Eight ball bearings serve as rollers on a wood copy lathe, each 10 × 26 × 8 mm with an inner ring 15.1 mm across, and each needs an axle held from one side only, which makes 2,400 a year. A 2 mm shim ring keeps the bearing off its carrier, which has an M8 thread; the thinnest carrier is a hand-set slide 7.9 mm thick, and nothing may stand out behind it. A 250 N cut can put 345 N across one roller, 6 mm from the carrier's face, in a dry shop with fine dust, and a worn bearing must be replaceable with a spanner.

One turned piece does the work of axle, screw and retaining head. It comes from 12.7 mm hexagon bar in free-cutting steel, so the spanner flats need no milling, and it is zinc plated.

The 10 mm shoulder is 10 mm long, the 8 mm bearing plus the 2 mm shim, so the bearing sits on a plain cylinder and not on thread. The head is 4 mm high. Its corners reach 14.7 mm across, inside the inner ring's 15.1 mm, so the outer ring turns freely.

The threaded end is 7.5 mm long with its relief and stops 0.4 mm short of the thin slide's back. The weakest section is the inner end of the 6.2 mm relief: 345 N × 8 mm = 2.8 N m, or 118 MPa. Drawn bar of this steel yields above 300 MPa.

CAD program (CadQuery, mm):

```python
"""Roller pin."""

from math import cos, pi
import cadquery as cq

ROLLER_SHIM_T = 2
ROLLER_THREAD = 7.5
PITCH = {3: 0.5, 4: 0.7, 5: 0.8, 6: 1, 8: 1.25, 10: 1.5, 12: 1.75, 14: 2, 16: 2}
RELIEF = {6: (4.5, 2), 8: (6.2, 2), 10: (7.8, 2.5), 12: (9.4, 3)}  # diameter, width


def hex_head(flats, low, top):
    head = (
        cq.Workplane("XY", origin=(0, 0, low))
        .polygon(6, flats / cos(pi / 6))
        .extrude(top - low)
    )
    corners = (
        cq.Workplane("XZ")
        .polyline([(flats / 2 - 0.2, top), (flats, top), (flats, top - 0.3 * flats)])
        .close()
        .revolve(360, (0, 0), (0, 1))
    )
    return head.cut(corners)


d = 8
shoulder = 10
grip = 8 + ROLLER_SHIM_T
thread = ROLLER_THREAD
flats = 12.7

neck, wide = RELIEF[d]
lead = 0.7 * PITCH[d]

shank = (
    cq.Workplane("XZ")
    .polyline([
        (0, -thread),
        (d / 2 - lead, -thread),
        (d / 2, -thread + lead),
        (d / 2, -wide),
        (neck / 2, -wide),
        (neck / 2, 0),
        (shoulder / 2, 0),
        (shoulder / 2, grip + 2),
        (0, grip + 2),
    ])
    .close()
    .revolve(360, (0, 0), (0, 1))
)

result = hex_head(flats, grip, grip + 4).union(shank)
```
